We need the spacer that lies between stacked tiers of a mobile heater controller, one along each side, and again under the head on top. It shows from outside as a stripe.

Coordinates: x inward from the cabinet's side face, y back from its front. The tiers' facing flanges are 20 mm wide, run from y = 53.2 to 469.8 mm and stand 10 mm apart. The bend along their outer edge has a radius of 3 mm. M5 bolts pass through at x = 11, y = 66 and 455 mm and clamp the joint. Rivet heads, 8 mm across and 1.3 mm high, stand out of the tiers' flanges at x = 11, y = 88, 240 and 376 mm. There is room from y = 50 to 473 mm, and inward to x = 20.3 mm, where an insulating partition stands.

Air must not leak in through the joint. If the 66 kg machine tips sideways, one spacer carries up to 650 N besides the bolts' clamping. One person pushes the machine, so weight counts. Annual quantity: 2,000.

Loose spacers under the bolts would carry the load but leave the joint open to air. A full-length bar closes it but for its ends: 422 x 20 x 10 mm, as wide as the flanges, 0.5 mm clear at each end.

That is a stock flat section, so the part is only sawn, drilled in a jig and powder coated. The weight hardly presses on it, 650 N over the flanges' flat of some 6,800 mm2 or 0.1 N/mm2, and being solid it cannot collapse under the bolts. Aluminium is therefore strong enough, at 0.22 kg a bar against 0.64 kg in steel. Over ten bars this saves about 4 kg.

Two 5.5 mm holes pass the M5 bolts. Three 9 mm holes swallow the 8 mm rivet heads, which would otherwise hold the faces apart. They are drilled right through, since between tiers heads stand out of both flanges at the same places. With every hole plain and through, the bar can be turned over, and one part fits left and right.

Left open, the joint would leak at both ends of the bar: through a slit 0.5 mm wide and 10 mm high, and above and below it, where the tiers' flanges stop 3.2 mm short. A longer bar would close only the slit. Both ends are therefore filled with silicone sealant when the bar is bolted in, at the rear struck off level at y = 473 mm. The sealant is a neutral-curing one, which gives off no acid to corrode the steel. Whoever parts the tiers later has to cut it and seal the ends afresh.

CAD program (FreeCAD, mm):

```python
"""Band. The bar between two tiers. Origin: its outer face, at half height, in line with the cabinet's front.
x points outward here, so the brief's x = 11 is x = -11."""

import FreeCAD as App
import Part
from FreeCAD import Vector

WIDTH, DEPTH = 328, 475
HALF = WIDTH / 2
PLATE = 2
REAR_Y = DEPTH - PLATE  # the seat of the rear panels
CLEAR = {3: 3.4, 4: 4.5, 5: 5.5, 6: 6.6, 8: 9}  # ISO 273 medium
RIVET_ROOM = 9
BAND_L, BAND_W, BAND_H = 422, 20, 10  # both ends are sealed with silicone when the bar is bolted in
PANEL_Y = 50
BOLT_X, STACK_BOLT_Y, PLATE_RIVET_Y = 153, (66, 455), (88, 240)
TIE_BAR_Y = 376
RIVET_Y = (*PLATE_RIVET_Y, TIE_BAR_Y)


def hole(radius, y):
    return Part.makeCylinder(radius, BAND_H + 2, Vector(BOLT_X - HALF, y, -BAND_H / 2 - 1))


band = Part.makeBox(
    BAND_W, BAND_L, BAND_H,
    Vector(-BAND_W, (PANEL_Y + REAR_Y - BAND_L) / 2, -BAND_H / 2),
)
holes = [hole(CLEAR[5] / 2, y) for y in STACK_BOLT_Y]
holes += [hole(RIVET_ROOM / 2, y) for y in RIVET_Y]  # for the rivets' heads

result = band.cut(Part.makeCompound(holes))
Part.show(result)
```
